An inductive limit switch, 30 mm in diameter with a range of 15 mm, must notice when a sliding steel ram passes either end of its stroke. Its face looks squarely at the ram's side from 43 mm away; what it sees must trip it 5 mm past the stroke's end and keep it tripped until 90 mm past, and guide blocks pass 20 mm to one side of the switch's centre line. The ram's 6 mm wall has pairs of M8 threads 60 mm apart along the stroke, one of the two pieces is moved to a second pair when the stroke is lengthened, and 40 are needed a year.

The switch should see this piece and not the ram, so the piece stands 35 mm off the wall. That leaves an 8 mm gap, about half the range, while the bare wall stays at 43 mm, far outside it.

Along the stroke it is 100 mm long. The switch must stay tripped over 85 mm, and the other 15 mm is half the switch's diameter. It is 30 mm wide, as wide as the switch, and passes the guide blocks with 5 mm to spare.

A solid length of S235 flat bar, sawn, drilled and painted, is simpler than a folded bracket and cannot be bent by a knock. Steel is also what an inductive switch sees best.

Two M8 countersunk screws hold it, 60 mm apart. Their heads sink in, so the face stays flat, and the flag can be moved to its second place.

CAD program (build123d, mm):

```python
"""Lift flag."""

from build123d import *

BEAM_L = 5100
LIFT_FLAG = (100, 30, 35)
FLAG_SCREW_PITCH = 60
CLEAR = {4: 4.5, 5: 5.5, 6: 6.6, 8: 9, 10: 11, 12: 13.5, 16: 17.5, 20: 22, 24: 26}
SUNK = 2.24  # head of a countersunk screw over its thread, ISO 10642
UP = (Align.CENTER, Align.CENTER, Align.MIN)
DOWN = (Align.CENTER, Align.CENTER, Align.MAX)


def row(pitch, count):
    return [(k - (count - 1) / 2) * pitch for k in range(count)]


def holes(points, d):
    """Holes straight through a plate that lies in XY."""
    with Locations(*points):
        Cylinder(d / 2, 2 * BEAM_L, mode=Mode.SUBTRACT)


def sunk_holes(points, top, screw):
    holes(points, CLEAR[screw])
    with Locations(*[(x, y, top) for x, y in points]):
        Cone(CLEAR[screw] / 2, SUNK * screw / 2, (SUNK * screw - CLEAR[screw]) / 2, align=DOWN, mode=Mode.SUBTRACT)


FLAG_SCREWS = [(x, 0) for x in row(FLAG_SCREW_PITCH, 2)]

with BuildPart() as part:
    Box(*LIFT_FLAG, align=UP)
    sunk_holes(FLAG_SCREWS, LIFT_FLAG[2], 8)

result = part.part
```
